Three panel sockets for the cabinet's cables need a stand inside the near end of a robot floor track. They face the end plate. Its sill is 65 mm high above the floor sheet, and its inner face is 115 mm from the plane where the sockets mount.

The power socket has an M20 neck and a 27 mm hexagon. Its plug is 28 mm thick and 78 mm long, and all but reaches the end plate, so its cable has to leave straight over the sill. The other two have M16 necks and 19 mm hexagons. Their plugs are short enough for the cables to turn upward.

The floor has two M5 threads, 17 and 49 mm from the left beam's face and 84 mm from the end plate. Keep within 70 mm of that beam and 110 mm of the floor: the carriage passes above, and other cables alongside. A plug may be tugged with 150 N. 60 a year.

The sill sets the height. I put the power socket's centre 75 mm above the floor, 10 mm over the sill, so its cable runs out level. The two smaller sockets sit side by side below, at 28 and 26 mm.

The bracket is an angle of 4 mm S235, laser cut and folded once, 62 mm wide and 92 mm high. Its 40 mm foot points toward the end plate, where the threads are. The weakest place is not the fold but the line through the two lower holes, where only 29 mm of width is left. A tug of 150 N on the top plug, 48 mm higher, gives about 95 MPa there. A 3 mm sheet would see nearly 170.

The necks get 0.5 mm of clearance: 20.5 and 16.5 mm holes. No socket sits in the upper corner away from the beam, so it is cut off, 37 mm along the top and 54 mm down.

The model, in FreeCAD:

```python
"""Socket bracket. Its origin lies on the floor sheet, in the plane where the sockets mount, 2 mm from the left beam's face; the end plate is toward -Y.
BULKHEAD_AT gives that point from the middle of the track and the outside of its near end."""

import math

import FreeCAD as App
import Part
from FreeCAD import Vector

CLEAR = {4: 4.5, 5: 5.5, 6: 6.6, 8: 9.0, 10: 11.0, 12: 13.5, 16: 17.5}  # ISO 273, medium
SOLE_T = 20
FOOT_T = 20
FOOT_LIFT = 2
BED_Z = SOLE_T + FOOT_LIFT + FOOT_T
SILL_H = 100
CROSS_H = 50
FLOOR_T = 5
FLOOR_Z = BED_Z - FOOT_T + CROSS_H + FLOOR_T  # top of the floor sheet, from the ground under the track; the sill's top is 65 higher
BULKHEAD_AT, BULKHEAD_T, BULKHEAD_W, BULKHEAD_H, BULKHEAD_FOOT, BULKHEAD_CORNER = (-143, 130), 4, 62, 92, 40, (37, 54)
BULKHEAD_SCREWS = [(BULKHEAD_AT[0] + x, BULKHEAD_AT[1] - 31) for x in (15, 47)]
SOCKETS = {"motor": (23, 20, 27, 8, 12, 2), "encoder": (17, 16, 19, 12, 8, 0.6), "io": (12, 16, 19, 8, 5.5, 0.8)}
OVER_SILL = 10
BULKHEAD_SOCKETS = {"motor": (-126, BED_Z + SILL_H + OVER_SILL - FLOOR_Z), "encoder": (-95, 26), "io": (-126, 28)}  # across the bed, above the floor


def folded(height, foot, t):
    """The section of an upright sheet with a foot toward -Y, bent to an inner radius that is its thickness."""
    y, z = -t, 2 * t  # middle of the bend
    s = math.sqrt(0.5)
    edges = [
        Part.LineSegment(Vector(0, t, height), Vector(0, t, z)),
        Part.Arc(Vector(0, t, z), Vector(0, y + 2 * t * s, z - 2 * t * s), Vector(0, y, 0)),
        Part.LineSegment(Vector(0, y, 0), Vector(0, -foot, 0)),
        Part.LineSegment(Vector(0, -foot, 0), Vector(0, -foot, t)),
        Part.LineSegment(Vector(0, -foot, t), Vector(0, y, t)),
        Part.Arc(Vector(0, y, t), Vector(0, y + t * s, z - t * s), Vector(0, 0, z)),
        Part.LineSegment(Vector(0, 0, z), Vector(0, 0, height)),
        Part.LineSegment(Vector(0, 0, height), Vector(0, t, height)),
    ]
    return Part.Face(Part.Wire([e.toShape() for e in edges]))


t = BULKHEAD_T
bracket = folded(BULKHEAD_H, BULKHEAD_FOOT, t).extrude(Vector(BULKHEAD_W, 0, 0))

corner = Part.makePolygon([
    Vector(BULKHEAD_W - BULKHEAD_CORNER[0], 0, BULKHEAD_H),
    Vector(BULKHEAD_W, 0, BULKHEAD_H),
    Vector(BULKHEAD_W, 0, BULKHEAD_H - BULKHEAD_CORNER[1]),
    Vector(BULKHEAD_W - BULKHEAD_CORNER[0], 0, BULKHEAD_H),
])
bracket = bracket.cut(Part.Face(corner).extrude(Vector(0, t, 0)))

for x, y in BULKHEAD_SCREWS:
    bracket = bracket.cut(Part.makeCylinder(CLEAR[5] / 2, t, Vector(x - BULKHEAD_AT[0], y - BULKHEAD_AT[1], 0)))
for name, (x, z) in BULKHEAD_SOCKETS.items():
    bracket = bracket.cut(Part.makeCylinder(SOCKETS[name][1] / 2 + 0.25, t, Vector(x - BULKHEAD_AT[0], 0, z), Vector(0, 1, 0)))

result = bracket
Part.show(result)
```
